Behind the lower edge of the cart's side panels we need a member to screw them to. This one runs along the left front.

Measure from its front end, where a corner strip meets it. Two upright posts, 60 mm wide and centred at 30 and 1565 mm, come down from the frame and end 150 mm above the floor. The panels' inner face is flat and their lower edge is 90 mm above the floor; nothing may hang below that. Their M6 screws sit 120 mm above the floor, at 15, 780, 1550 and 1580 mm. The last one holds the next panel, which comes off with its own sill. That sill begins at 1600 mm.

Reckon with a 1 kN sideways knock between the posts. The screws come out for service and nobody can reach behind. 60 a year.

Between the panels' lower edge and the posts there are 60 mm of height, and a 60 x 30 x 6 channel fills them exactly. Its back lies flat against the panels and the posts stand on its upper leg.

The screws must hold without nuts, so the 6 mm back is tapped M6 at the four places, on its centre line. That is done after welding, so the holes follow the frame as it really came out.

A 1 kN knock halfway along the 1535 mm between posts gives 0.38 kN m. The channel's modulus that way is about 2500 mm³, so it sees some 153 MPa, which S235 takes.

It is sawn to 1595 mm, flush with the rear post, and leaves 5 mm to the removable sill.

CAD program (OpenSCAD, mm):

```openscad
// Front sill. It runs rearward along z, which counts from the middle of the cart: its front end lies at z = -2700.

$fn = 96;

LENGTH = 5500;
CORNER = 50;
DECK_L = LENGTH - 2 * CORNER;
SEAMS = [-DECK_L / 2, -1135, 510, 2155, DECK_L / 2];
SCREW_EDGE = 15;
LOW_SCREW_YS = [-1920, -390, 50, 810, 1680];
SILL = [60, 30, 6];
HATCH = [SEAMS[1] + SILL[0] / 2, SEAMS[2] - SILL[0] / 2];
SEAM_SCREW_YS = [
    for (i = [0 : len(SEAMS) - 2], y = [SEAMS[i] + SCREW_EDGE, SEAMS[i + 1] - SCREW_EDGE]) y
];
SILL_YS = concat(SEAM_SCREW_YS, LOW_SCREW_YS);
eps = 0.01;

// Holes along y, at points [x, z].
module side_holes(points, d, y0, y1) {
    for (p = points)
        translate([p[0], y0 - eps, p[1]])
            rotate([-90, 0, 0])
                cylinder(d = d, h = y1 - y0 + 2 * eps);
}

// A channel's section: its back on the x axis, its legs toward +y.
module channel(size) {
    back = size[0];
    legs = size[1];
    wall = size[2];
    difference() {
        translate([-back / 2, 0])
            square([back, legs]);
        translate([-back / 2 + wall, wall])
            square([back - 2 * wall, legs]);
    }
}

start = SEAMS[0];
end = HATCH[0];

difference() {
    translate([0, 0, start])
        linear_extrude(height = end - start)
            channel(SILL);
    side_holes([for (y = SILL_YS) if (start < y && y < end) [0, y]], 6, 0, SILL[2]);
}
```
